- A dark dummy eye that shows the pilot of a toy drone which end is the front. It has no optical function.
- Datum: inner face of the nose wall, on the hole's axis, forward positive.
- Nose wall: 0.9 mm thick, with a 6.2 mm hole. The hole is cylindrical for the inner 0.5 mm and opens outward as a countersink.
- A child fits the piece from inside, and it must stay put until the craft is closed.
- Once closed, a wall of the frame stands 1.2 mm behind the datum, 7.2 mm wide.
- It may be poked from outside and must not drop out as a loose small part.
- It may stand out by up to 0.5 mm.
- Yearly need: 100,000.

Since it only has to look like a lens, opaque black ABS will do. A polished mould cavity gives the gloss without a second step.

A flange 7.2 mm across and 0.9 mm thick bears on the inside of the nose, so the piece cannot come out forward. The frame's wall then stands 0.3 mm behind the flange, so it cannot be poked inward either. Until the craft is closed, three small crush ribs hold it, with their crests on a 6.45 mm circle in the 6.2 mm hole. Each moulding is good to 0.1 mm, so a plain body of 6.26 mm could come out up to 0.14 mm loose and fall back out of the open shell. The ribs still grip by 0.05 mm when their crests come out at 6.35 mm and the hole at 6.3 mm. Between them the body is 6.0 mm across, so that only the ribs are pressed, even in a 6.1 mm hole.

The front stands 0.3 mm out of the nose. It has a rim, a step and a slightly domed middle that catch the light like a real lens.

The back is hollowed, which keeps the middle about 1 mm thick. A solid piece would be about 2 mm thick there and could sink on the face that shows.

The model, in CadQuery:

```python
"""Nose lens. A dummy lens; z points forward from the face of the flange that bears on the nose wall."""

import cadquery as cq

SHELL, WALL = 0.9, 0.9  # walls of the upper shell and of the lower frame
RIB = 1.1
PLAY = 0.2  # between two mouldings, each good to 0.1
LENS_D = 6.2
LENS_FLANGE = 7.2
LENS_PROUD = 0.3
LENS_GRIP = 0.25  # interference across the ribs' crests, more than both mouldings can lose
LENS_RIB, LENS_RIB_LONG = 0.6, 0.5  # as long as the hole is cylindrical

r, front = (LENS_D - PLAY) / 2, SHELL + LENS_PROUD
back = front - 0.4 - WALL
dome_r = (1.1**2 + 0.2**2) / (2 * 0.2)  # 1.1 out from the axis, the dome has dropped 0.2
lens = (
    cq.Workplane("XZ")
    .polyline([
        (0, front - 0.2), (0, back), (r - RIB, back), (r - RIB + 0.1, -WALL), (LENS_FLANGE / 2, -WALL), (LENS_FLANGE / 2, 0), (r, 0), (r, front - 0.3),
        (r - 0.3, front), (1.9, front), (1.7, front - 0.2), (1.3, front - 0.2), (1.1, front - 0.4),
    ])
    .radiusArc((0, front - 0.2), -dome_r)
    .close()
    .revolve(360, (0, 0, 0), (0, 1, 0))
)

# Three crush ribs, each with a lead-in at its front
rib = (
    cq.Workplane("XZ")
    .polyline([(0, 0), (LENS_RIB / 2, 0), (LENS_RIB / 2, LENS_RIB_LONG), (0.05, SHELL), (0, SHELL)])
    .close()
    .revolve(360, (0, 0, 0), (0, 1, 0))
)
ribs = (
    cq.Workplane("XY")
    .polarArray((LENS_D + LENS_GRIP - LENS_RIB) / 2, 90, 360, 3)
    .eachpoint(lambda loc: rib.val().moved(loc))
)

result = lens.union(ribs)
```
